- Task: lead heat from a motor drive's transistors into an aluminium plate below the circuit board.
- Datum: the plate's top face. The transistors' faces look down at it from 11 above.
- They stand in two rows, 4.4 either side of the centre line. Each row has a soft thermal pad, 15 x 5 and 2.5 thick when free, to be squeezed by a fifth. The pads conduct 6 W/mK.
- The plate has two M3 threads, 5.5 deep, on the centre line and 9 apart. Screws are 8 long.
- A bearing hub ends 10.5 from the block's centre on one side; spacers and wires keep further off.
- No load but the pads' pressure.
- 24,000 a year.

The pads should end up 2 mm thick, so the block is 11 - 2 = 9 mm high. A 16 x 16 mm face carries both 15 mm pads, and stays 2.5 mm clear of the hub.

6063 conducts well and comes as extruded flat, so one saw cut and two drilled holes make the part. With about 200 W/mK, its 9 mm cost roughly 0.2 K/W. The screws' counterbores reach 1.1 mm under each pad, which leaves about 136 of the pads' 150 mm² on metal. The two pads together cost 0.002/(6 × 0.000136) = 2.5 K/W, so a copper block would gain almost nothing.

Screw heads may not touch the transistors or lift the pads. They are sunk in 6 mm counterbores, with 3.5 mm of metal under them. This leaves 4.5 mm of screw in the plate, and the heads end 2.5 mm below the top.

CAD program (CadQuery, mm):

```python
"""Heat block. Leads the heat of a large joint's transistors into the rear plate."""

import cadquery as cq

CLEAR = {3: 3.4, 4: 4.5, 5: 5.5, 6: 6.6, 8: 9}
SPOT = {3: 6, 4: 7.6, 6: 11, 8: 14}
HEAT_BLOCK = (16, 9)
HEAT_SCREW = 4.5
HEAT_SEAT = 3.5

side, high = HEAT_BLOCK
result = (
    cq.Workplane("XY")
    .box(side, side, high, centered=(True, True, False))
    .faces(">Z")
    .workplane()
    .pushPoints([(-HEAT_SCREW, 0), (HEAT_SCREW, 0)])
    .cboreHole(CLEAR[3], SPOT[3], high - HEAT_SEAT)
)
```
